- Turns the downward pull of a rod into a sideways push on the pawl of a tailgate latch.
- Datum: the lever's pivot, seen from the front; z = 0 at the front of the 3 mm mounting plate. The lever lies behind it.
- Pivot: journal 6.85 mm, 2.7 mm long, right behind the plate.
- The rod pulls down 23.5 mm left of the pivot, with 10 mm of travel. Its clip snaps from behind into a 4.8 mm hole in 2.5 mm sheet and stands 2 mm through.
- In the way, on the plate's back: rivet heads 11 mm wide and 2.2 mm high at (-17.5, -7), 10 by 1.3 mm at (5.8, 11), and 9 by 1.3 mm at (-20.8, 11).
- A return spring, 14.7 mm across, is coiled round the pivot behind the lever. Its end bears on the lever's right edge, 11 mm below the pivot.
- The pawl's toe is 21 mm below the pivot, at z = 10.15 to 15.15, with its left face 0.6 mm left of the pivot. It must go at least 5 mm to the right, and stand free of the lever at rest.
- At the toe's level the claw turns about (-17.5, -7). Fully shut, its rim stands 17.5 mm from there, just left of the toe, and must clear the lever at rest.
- The plate gets a window to suit, whose ends stop the lever.
- A 150 N yank with the pawl jammed must not bend it.
- 30,000 a year, damp.

This is a bell crank in 2.5 mm S355, made in a progressive die and zinc plated. Its three bends have an inside radius of one thickness.

One arm holds the rod's eye. Two bends set it back 5.5 mm, so that the clip's end passes the highest rivet head with about 1.3 mm to spare. The other arm bends forward into a tab that goes through the plate to z = 13.5 and overlaps the toe by 3.3 mm. The tab is 11 mm wide in the window, where its sides meet the stops, and tapers to 2.8 mm at the tip, which at rest clears the claw by about 0.4 mm.

Turning 20° takes 8.2 mm of rod and moves the tab about 7 mm, enough for a free gap and the toe's 5 mm.

A yank of 150 N becomes 168 N at the tab, 16 mm out of the lever's plane. It twists the 11 mm strip to about 140 MPa in shear, 240 MPa equivalent, against a yield of 355.

The model, in CadQuery:

```python
"""Release lever, seen from the front: x to the right, y up.
The origin is on the pivot at the lever's back face, 5.6 mm behind the front of the mounting plate.
At rest the lever stands 8 degrees clockwise of the way it is drawn."""

from math import radians, sqrt, tan
import cadquery as cq

PLATE_T = 3
LEVER_T = 2.5
LEVER_FLOAT = 0.2
LEVER_Z = -PLATE_T - LEVER_T - LEVER_FLOAT / 2
LEVER_BORE = 7
LEVER_HUB = 7
HUB_FLAT = 6.5
BEND_R = 2.5
TAB_REACH, TAB_W, TAB_TIP, TAB_TAPER, TAB_TOP = 22.2, 11, (-1.8, 1), (0, 9), 13.5
EYE_REACH = 23.5
EYE_W = 10
EYE_HOLE = 4.8
JOGGLE, JOGGLE_AT, JOGGLE_ANGLE = 5.5, 10, 55  # it sets the eye back over the rivet heads


def rounded(body, *corners):
    """The body with the edges at corners (midpoint, radius) filleted."""
    for point, radius in corners:
        body = body.edges(cq.selectors.NearestToPointSelector(point)).fillet(radius)
    return body


mid, bend = LEVER_T / 2, BEND_R + LEVER_T / 2
tab_y, half = mid - TAB_REACH, TAB_W / 2

hub = (
    cq.Workplane("XY")
    .polyline([
        (half, tab_y + bend),
        (half, 0),
        (0, EYE_W / 2),
        (-LEVER_HUB - 1, EYE_W / 2),
        (-LEVER_HUB - 1, -EYE_W / 2),
        (-half, -EYE_W / 2),
        (-half, tab_y + bend),
    ])
    .close()
    .extrude(LEVER_T)
    .union(cq.Workplane("XY").circle(LEVER_HUB).extrude(LEVER_T))
)
hub = rounded(
    hub,
    ((-half, -EYE_W / 2, mid), 2),
    ((half, -sqrt(LEVER_HUB**2 - half**2), mid), 3),
    ((-sqrt(LEVER_HUB**2 - (EYE_W / 2) ** 2), EYE_W / 2, mid), 3),
)
hub = hub.cut(
    cq.Workplane("XY", origin=(0, HUB_FLAT, 0))
    .box(2 * LEVER_HUB, LEVER_HUB, LEVER_T, centered=(True, False, False))
)

# the tab goes forward through the mounting plate, and narrows to the tip that pushes the pawl
tab = (
    cq.Workplane("YZ")
    .polyline([
        (tab_y + bend + 1, 0),
        (tab_y - mid, 0),
        (tab_y - mid, TAB_TOP - LEVER_Z),
        (tab_y + mid, TAB_TOP - LEVER_Z),
        (tab_y + mid, LEVER_T),
        (tab_y + bend + 1, LEVER_T),
    ])
    .close()
    .extrude(half, both=True)
)
tab = rounded(
    tab,
    ((0, tab_y - mid, 0), BEND_R + LEVER_T),
    ((0, tab_y + mid, LEVER_T), BEND_R),
)
start, end = (z - LEVER_Z for z in TAB_TAPER)
for side, tip in zip((-half, half), TAB_TIP):
    waste = (
        cq.Workplane("XZ")
        .polyline([(side, start), (tip, end), (tip, 2 * end), (side, 2 * end)])
        .close()
        .extrude(TAB_REACH)
    )
    tab = tab.cut(rounded(waste, ((tip, -TAB_REACH / 2, end), 3)))

# the arm with the rod's eye
miter = mid * tan(radians(JOGGLE_ANGLE / 2))
joggle_end = -JOGGLE_AT - JOGGLE / tan(radians(JOGGLE_ANGLE))
arm = (
    cq.Workplane("XZ")
    .polyline([
        (0, LEVER_T),
        (-JOGGLE_AT - miter, LEVER_T),
        (joggle_end - miter, LEVER_T - JOGGLE),
        (-EYE_REACH, LEVER_T - JOGGLE),
        (-EYE_REACH, -JOGGLE),
        (joggle_end + miter, -JOGGLE),
        (-JOGGLE_AT + miter, 0),
        (0, 0),
    ])
    .close()
    .extrude(EYE_W / 2, both=True)
)
arm = rounded(
    arm,
    ((-JOGGLE_AT - miter, 0, LEVER_T), BEND_R + LEVER_T),
    ((-JOGGLE_AT + miter, 0, 0), BEND_R),
    ((joggle_end - miter, 0, LEVER_T - JOGGLE), BEND_R),
    ((joggle_end + miter, 0, -JOGGLE), BEND_R + LEVER_T),
)
eye = cq.Workplane("XY", origin=(-EYE_REACH, 0, -JOGGLE))

result = (
    hub.union(tab)
    .union(arm)
    .union(eye.circle(EYE_W / 2).extrude(LEVER_T))
    .cut(eye.circle(EYE_HOLE / 2).extrude(LEVER_T))
    .cut(cq.Workplane("XY").circle(LEVER_BORE / 2).extrude(LEVER_T))
)
```
